A 28 mm webbing band goes round the calf, centred 145 mm below the knee axis. It tends to roll and dig in. I want a flexible strip behind the calf that steadies it and runs down toward the heel. It is sewn to the band's inner face, which lies 63.5 mm behind the leg's centre line, with its middle 8 mm outward of the leg's middle. Padding leaves a gap 42 mm wide there, down to about 162 mm, and opens out below. The calf tapers toward the ankle, whose axis is 400 mm below the knee. With the toes 30° down, the shoe's pull tab rises to 29 mm above the ankle axis; stay clear of it. The band presses forward with about 170 N in use. Worn over trousers. Five a year.

The strip has to be stiff enough to stop the band rolling, yet bend with the calf and take a needle. Polypropylene sheet 2 mm thick does that, and bends hot over a simple form, so five a year need no mould.

It starts 133 mm below the knee, 2 mm under the band's upper edge, which leaves 26 mm of overlap to sew. There it is 40 mm wide and fits the 42 mm gap in the padding. From 180 mm down it widens steadily to 52 mm, to spread its pressure as it leaves the band. At about 195 mm it leans forward by 5°, on a 150 mm radius, to follow the taper. It ends 359 mm below the knee, 41 above the ankle axis, so the shoe's tab passes 12 mm below it with the toes fully down. The lower corners have a 16 mm radius so that they don't dig in.

The model, in CadQuery:

```python
"""Calf tongue."""

import math
import cadquery as cq

CALF_Z = -145
CALF_WIDTH = 28
CALF_DEPTH = 65
WEBBING = 1.5
CALF_MIDDLE = 8
TONGUE, TONGUE_WIDTH, TONGUE_FOOT, TONGUE_KINK, TONGUE_END = 2, 40, 52, -195, (-48, -360)
BEND = 150  # radius of the strip's middle line

top, y = CALF_Z + CALF_WIDTH / 2 - 2, -CALF_DEPTH + WEBBING + TONGUE / 2
edge = [(TONGUE_WIDTH / 2, top + 1), (TONGUE_WIDTH / 2, TONGUE_KINK + 15), (TONGUE_FOOT / 2, TONGUE_END[1] + 1)]

# The bend of the strip's middle line, and half the thickness square to its lower leg
turn = math.atan2(TONGUE_END[0] - y, TONGUE_KINK - TONGUE_END[1])
reach = BEND * math.tan(turn / 2)
bend_start = TONGUE_KINK + reach
bend_end = (y + reach * math.sin(turn), TONGUE_KINK - reach * math.cos(turn))
half = TONGUE / 2
dy, dz = half * math.cos(turn), half * math.sin(turn)

outline = (
    cq.Workplane("XZ")
    .polyline([(CALF_MIDDLE + s * x, z) for s in (-1, 1) for x, z in edge[::-s]])
    .close()
    .extrude(2 * CALF_DEPTH, both=True)
    .edges("|Y")
    .edges("<Z")
    .fillet(16)
)

tongue = (
    cq.Workplane("YZ", origin=(CALF_MIDDLE, 0, 0))
    .moveTo(y + half, top)
    .lineTo(y + half, bend_start)
    .tangentArcPoint((bend_end[0] + dy, bend_end[1] + dz), relative=False)
    .lineTo(TONGUE_END[0] + dy, TONGUE_END[1] + dz)
    .lineTo(TONGUE_END[0] - dy, TONGUE_END[1] - dz)
    .lineTo(bend_end[0] - dy, bend_end[1] - dz)
    .tangentArcPoint((y - half, bend_start), relative=False)
    .lineTo(y - half, top)
    .close()
    .extrude(TONGUE_FOOT / 2, both=True)
    .intersect(outline)
)

result = tongue
```
